The sliding arm of a plate robot needs a hood over its motor, screw and wiring. Distances are from the wrist axis, x outward, and z from the outer arm's underside.

The arm's beam is 31.8 mm wide with a round tip of 15.9 mm radius centred at x = 6, and ends at x = -219.5. M3 threads wait on both sides at (x, z) = (-13, 21) and (-208.2, 39.5). The highest part inside, a cup of coiled leads with no lid of its own, ends at z = 59.9. Two square horns on a nut block, together 17 mm wide, stand up to z = 65.5 from x = -214.2 to -202.2. Their outer sides run out into the block's top, at z = 59.5, with a 3.3 mm radius. The hood has to go on last, from the front.

It slides inside the outer arm, whose faces are at y = ±19.05, z = 11.5 and z = 63.5, and must never touch them. When the arm is drawn right in, the beam's rear end stops against the outer arm's root. The hood carries no load. Visible from all sides; we build 150 a year.

Between the beam and the outer arm there is room for a thin wall and little else. I make the hood 36.5 mm wide with 2.25 mm walls: 0.1 mm a side over the beam, and 0.8 mm from the outer arm at the sides, top and bottom.

The tip is half round and closed on top, which bent sheet wouldn't give without a seam. So it is milled hollow from aluminium 6061-T6 bar, then tumbled and powder coated, with the inside masked: a coat is 0.06 to 0.1 mm thick and would use up the 0.1 mm a side over the beam. Outside, it still leaves 0.7 mm to the outer arm.

The underside and rear are open, so it slides on from the front. Its rear end is at x = -219, 0.5 mm short of the beam's, so that the beam alone takes the stop; a hood flush with the beam could strike the outer arm's root when the arm is drawn right in. A notch 17.5 mm long in the roof's rear edge lets the horns through. It is 24.4 mm wide because its corners have a 3.5 mm radius; that leaves 17.4 mm of straight end for the 17 mm horns. At the roof's inside their rounded feet are 19 mm wide, and still clear the notch's corners by 0.6 mm.

The roof's inside is at z = 60.45, half a millimetre over the cup, and so serves as its lid. The four M3 screws are countersunk, since any standing head would scrape the outer arm.

The part in CadQuery (millimetres):

```python
"""Inner cover."""

import cadquery as cq

REACH_IN = 305
CLEAR = {1.6: 1.8, 2: 2.4, 2.5: 2.9, 3: 3.4, 4: 4.5, 5: 5.5, 6: 6.6}
COUNTERSINK = {2.5: 4.7, 3: 5.6, 4: 8.96, 5: 11.2}  # ISO 7046 up to M3, ISO 10642 above
ROOT_X = 85.5
INNER_W, INNER_Z, INNER_TIP_X, INNER_WALL = 36.5, (12.3, 62.7), 6, 2.25
INNER_REAR = ROOT_X - REACH_IN + 0.5  # short of the beam's rear end, which alone meets the outer arm's root when drawn in
NUT_BLOCK_X = -214.2
NUT_BLOCK_T = 12
HORN_WAY = 24.4
INNER_SCREWS = [(-13, 21), (NUT_BLOCK_X + NUT_BLOCK_T / 2, 39.5)]


def round_tipped(width, rear, height):
    return (
        cq.Workplane("XY", origin=(0, 0, INNER_Z[0]))
        .moveTo(rear, -width / 2)
        .lineTo(INNER_TIP_X, -width / 2)
        .threePointArc((INNER_TIP_X + width / 2, 0), (INNER_TIP_X, width / 2))
        .lineTo(rear, width / 2)
        .close()
        .extrude(height)
    )


cover = round_tipped(INNER_W, INNER_REAR, INNER_Z[1] - INNER_Z[0]).faces(">Z").edges().chamfer(0.3)
cover = cover.cut(round_tipped(INNER_W - 2 * INNER_WALL, INNER_REAR, INNER_Z[1] - INNER_Z[0] - INNER_WALL))

# the nut block's horns stand in this notch
notch = (
    cq.Workplane("XY", origin=(INNER_REAR, 0, INNER_Z[1] - INNER_WALL))
    .rect(2 * (NUT_BLOCK_X + NUT_BLOCK_T + 0.7 - INNER_REAR), HORN_WAY)
    .extrude(INNER_WALL)
    .edges("|Z")
    .fillet(3.5)
)
cover = cover.cut(notch)

for s in (-1, 1):
    side = cq.Workplane(cq.Plane(origin=(0, s * INNER_W / 2, 0), xDir=(1, 0, 0), normal=(0, s, 0)))
    cover = (
        cover.copyWorkplane(side)
        .pushPoints([(x, -s * z) for x, z in INNER_SCREWS])
        .cskHole(CLEAR[3], COUNTERSINK[3], 90, depth=INNER_WALL)
    )

result = cover
```
